This wall closes the front of a drone's equipment bay and carries the nose. Datum: the wall's bay face, the centreline and the belly's underside.

- Outline: 140 × 282 mm, corners 6 mm below and 52 mm above.
- Nose: four M4 screws from the bay, at ±52 mm, 28 high, and ±44 mm, 240 high. It weighs about 1 kg, centred 120 mm ahead, and pulls 75 N in a hard landing.
- Frame sides: inner faces at ±68 mm; 2.9 mm tapping screws 8 mm into the bay, 164 and 212 high.
- Frame deck: 1.5 mm sheet between the sides, up against the wall, underside 149 high.
- Floor sheet: top at 0.5 mm; the same screws 8 mm into the bay, at ±28 mm.
- Doors close against faces at ±68.4 mm, held by 8 × 3 mm magnets 6.5 mm into the bay, 41 high.
- A hatch rim 4.5 mm below the roof's surface seals on 5 × 3 mm foam tape.
- Cables and hoses pass through.
- 40 a year.

Screws arrive from the sides and from below, so a flat plate would need a bracket for each. Sintered PA12 makes wall, screw blocks and ledges one piece.

The wall is 4 mm thick. The nose's moment is 75 N × 120 mm = 9 N·m, only about 42 N on each row of M4 screws 212 mm apart. That leaves room for large windows for cables and hoses.

Blocks 16 mm deep at the sides and 14 mm at the floor hold the tapping screws in 2.4 mm pilots. Two ribs, 3 mm wide and 8 mm deep, stiffen the wall above the floor block. Ledges on both sides stop the doors and have glued pockets for the magnets.

Along the roof a 1.2 mm sill reaches 5.5 mm into the bay. It lies 6.5 mm below the surface, so the rim squeezes the 3 mm tape to 2 mm.

The part in build123d (millimetres):

```python
"""Nose bulkhead. Its sill lies under the avionics hatch's front rim.

The finished wall has its bay face at x = 0, with x running into the bay; the belly's underside is z = 188."""

from math import cos, hypot, radians, sin
from build123d import *

X, Y, Z = Vector(1, 0, 0), Vector(0, 1, 0), Vector(0, 0, 1)
SIDES = (-1, 1)  # left, right
MID_X = 990  # middle of the bay and of the rotors
HALF_W = 70
BELLY_Z, TOP_Z, TOP_R = 188, 528, 40
BAY_HALF = 714
BAY_FRONT = MID_X - BAY_HALF
BULKHEAD_T = 4
DECK_Z, FRAME_T, FRAME_TOP = 337, 1.5, 408
SHELL_T = 0.5
FRAME_HALF = HALF_W - SHELL_T
FRAME_IN = FRAME_HALF - FRAME_T
BELLY_T = 0.5
FLOOR_Z = BELLY_Z + BELLY_T
HATCH_RIM = 4.5
SILL_DEPTH = HATCH_RIM + 2
SILL_W = 5.5
SILL_T = 1.2
END_SCREW_Z, END_SCREW_IN, BELLY_SCREW_Y = (352, 400), 8, 28
NOSE_BOLTS = [(s * y, z) for y, z in ((52, 216), (44, 428)) for s in SIDES]
NOSE_X = 4
NOSE_END = BAY_FRONT - BULKHEAD_T
NOSE_TOP = 470
NOSE_R = 52
NOSE_ROWS = [(NOSE_X, 6, 270, 282, 5, 5), (30, 18, 268, 310, 6, 16), (65, 33, 266, 346, 8, 29), (105, 47, 261, 383, 10, 41), (145, 58, 251, 414, 13, 49),
             (205, 67, 222, 447, 15, 53), (245, 69, 198, 462, 12, 53), (NOSE_END, HALF_W, BELLY_Z, NOSE_TOP, 6, NOSE_R)]
HATCH_ROWS = [(BAY_FRONT, HALF_W, 380, NOSE_TOP, 5, NOSE_R), (420, HALF_W, 380, 501, 5, 47), (569, HALF_W, 380, 521, 5, 42), (720, HALF_W, 380, TOP_Z, 5, TOP_R), (870, HALF_W, 380, TOP_Z, 5, TOP_R)]
HINGE_Y, HINGE_Z, HINGE_OFF = 75, 334, 5
DOOR_T = 0.8
MAGNET, KEEPER, KEEPER_U, LEDGE_DROP, LEDGE = (8, 3), (9, 16, 0.8), 707.5, 105, (12, 10, 12)
LEDGE_Y = HINGE_Y - HINGE_OFF - DOOR_T - KEEPER[2]
GLUE = 0.1


def polar(r, angle):
    return r * cos(radians(angle)), r * sin(radians(angle))


def brick(xs, ys, zs):
    (x0, x1), (y0, y1), (z0, z1) = sorted(xs), sorted(ys), sorted(zs)
    return Solid.make_box(x1 - x0, y1 - y0, z1 - z0, Plane((x0, y0, z0)))


def peg(at, along, d, length):
    return Solid.make_cylinder(d / 2, length, Plane(at, z_dir=along))


def both(size):
    return -size / 2, size / 2


def cut(*solids):
    add(list(solids), mode=Mode.SUBTRACT)


def blend(rows, x):
    """The row at x on smooth curves through the rows that never overshoot them."""
    rates = [[(v - u) / (b[0] - a[0]) for u, v in zip(a, b)] for a, b in zip(rows, rows[1:])]
    slopes = [rates[0], *([2 * p * q / (p + q) if p * q > 0 else 0 for p, q in zip(a, b)] for a, b in zip(rates, rates[1:])), rates[-1]]
    if not rows[0][0] < x < rows[-1][0]:
        k = 0 if x <= rows[0][0] else -1
        return [v + s * (x - rows[k][0]) for v, s in zip(rows[k], slopes[k])]
    k = max(i for i, row in enumerate(rows) if row[0] < x)
    h = rows[k + 1][0] - rows[k][0]
    t = (x - rows[k][0]) / h
    return [(1 + 2 * t) * (1 - t) ** 2 * a + t * (1 - t) ** 2 * h * p + t * t * (3 - 2 * t) * b + t * t * (t - 1) * h * q for a, b, p, q in zip(rows[k], rows[k + 1], slopes[k], slopes[k + 1])]


def steps(a, b, count):
    return [a + (b - a) * k / (count - 1) for k in range(count)]


def section(x, half, z0, z1, r0, r1):
    """A fuselage section: flat sides, belly and back, with round corners."""
    arcs = []
    for y, z, r, start in ((half - r0, z0 + r0, r0, -90), (half - r1, z1 - r1, r1, 0), (r1 - half, z1 - r1, r1, 90), (r0 - half, z0 + r0, r0, 180)):
        arcs.append([Vector(x, y, z) + Vector(0, *polar(r, start + a)) for a in (0, 45, 90)])
    return Wire([edge for a, b in zip(arcs, arcs[1:] + arcs[:1]) for edge in (Edge.make_three_point_arc(*a), Edge.make_line(a[2], b[0]))])


def hull(rows, x0, x1, count, wall=0):
    """The fuselage from x0 to x1; with wall, the room inside it."""
    sections = []
    for x in steps(x0, x1, count):
        row = blend(rows, x)
        side, below, above = (wall * hypot(1, (b - a) / 2) for a, b in zip(blend(rows, x - 1)[1:4], blend(rows, x + 1)[1:4]))
        sections.append(section(x, row[1] - side, row[2] + below, row[3] - above, row[4] - min(side, below), row[5] - side))
    return Solid.make_loft(sections)


def slab(row, x0, x1, inset=0):
    """A prism of a fuselage section, drawn in all round by inset."""
    _, half, z0, z1, r0, r1 = row
    return Solid.extrude(Face(section(x0, half - inset, z0 + inset, z1 - inset, max(r0 - inset, 4), max(r1 - inset, 4))), X * (x1 - x0))


def pockets(*boxes, r=4, mode=Mode.ADD):
    """Round-cornered rectangles (x0, x1, y0, y1) in the open sketch."""
    faces = [Face(Wire.make_polygon([(a, c), (b, c), (b, d), (a, d)])) for a, b, c, d in ((*sorted(box[:2]), *sorted(box[2:])) for box in boxes)]
    add([f.fillet_2d(r, f.vertices()) for f in faces], mode=mode)


def discs(*groups, mode=Mode.ADD):
    """Circles in the open sketch; each group is a diameter and its places."""
    add([Face(Wire.make_circle(d / 2, Plane((x, y, 0)))) for d, places in groups for x, y in places], mode=mode)


def roof_arch(x0, x1, outer, inner):
    """An arch above the frame, between two depths under the skin."""
    rows = [(*row[:4], 2 * SILL_DEPTH, row[5]) for row in HATCH_ROWS]
    return hull(rows, x0, x1, 2, outer).cut(hull(rows, x0 - 1, x1 + 1, 2, inner), brick((x0 - 5, x1 + 5), both(200), (300, FRAME_TOP + 1)))


def sill(x0, x1):
    return roof_arch(x0, x1, SILL_DEPTH, SILL_DEPTH + SILL_T)


def bulkhead(row, end, bolts, upper_windows, lower_window_top, rib_top=None):
    """End wall of the bay; its face on the bay is x = 0. Blocks take the screws of frame and belly; ribs stiffen the wall between floor and deck; the doors shut on its ledges. rib_top, not used here, adds ribs above the side blocks."""
    inward = lambda a, b: (-end * a, -end * b)
    ledge_z = HINGE_Z - LEDGE_DROP
    with BuildPart() as wall:
        add(slab(row, *sorted((0, end * BULKHEAD_T))))
        add([brick(inward(0, 2 * END_SCREW_IN), (s * (FRAME_IN - 9), s * FRAME_IN), (END_SCREW_Z[0] - 7, FRAME_TOP - 1)) for s in SIDES])
        add(brick(inward(0, 14), both(2 * BELLY_SCREW_Y + 14), (FLOOR_Z, FLOOR_Z + 10)))
        cut(brick(inward(0, 14), both(2 * BELLY_SCREW_Y - 12), (FLOOR_Z + 2, FLOOR_Z + 10)))
        add([brick(inward(0, 8), (s * 36, s * 39), (FLOOR_Z + 9, DECK_Z - 1)) for s in SIDES])
        if rib_top:
            add([brick(inward(0, 2 * END_SCREW_IN), (s * (FRAME_IN - 9), s * (FRAME_IN - 5)), (FRAME_TOP - 2, rib_top)) for s in SIDES])
        with BuildSketch(Plane.YZ):
            pockets(*upper_windows, (-30, 30, 215, lower_window_top), *[(s * 42, s * 60, 236, 325) for s in SIDES], r=8)
            discs((4.8, bolts))
        extrude(amount=BULKHEAD_T, both=True, mode=Mode.SUBTRACT)
        add([brick(inward(0, LEDGE[0]), (s * (LEDGE_Y - LEDGE[1]), s * LEDGE_Y), (ledge_z - LEDGE[2] / 2, ledge_z + LEDGE[2] / 2)) for s in SIDES])
        cut(*[peg((-end * END_SCREW_IN, s * FRAME_IN, z), -s * Y, 2.4, 10) for s in SIDES for z in END_SCREW_Z],
            *[peg((-end * END_SCREW_IN, s * BELLY_SCREW_Y, FLOOR_Z), Z, 2.4, 11) for s in SIDES],
            *[peg((-end * (BAY_HALF - KEEPER_U), s * LEDGE_Y, ledge_z), -s * Y, MAGNET[0] + 2 * GLUE, MAGNET[1] + GLUE) for s in SIDES])
    return wall.part


with BuildPart() as wall:
    add(bulkhead(NOSE_ROWS[-1], -1, NOSE_BOLTS, [(-52, 52, 345, 416), (-28, 28, 424, 452)], 325))
    add(Pos(-BAY_FRONT, 0, 0) * sill(BAY_FRONT - 1, BAY_FRONT + SILL_W))

result = wall.part
```
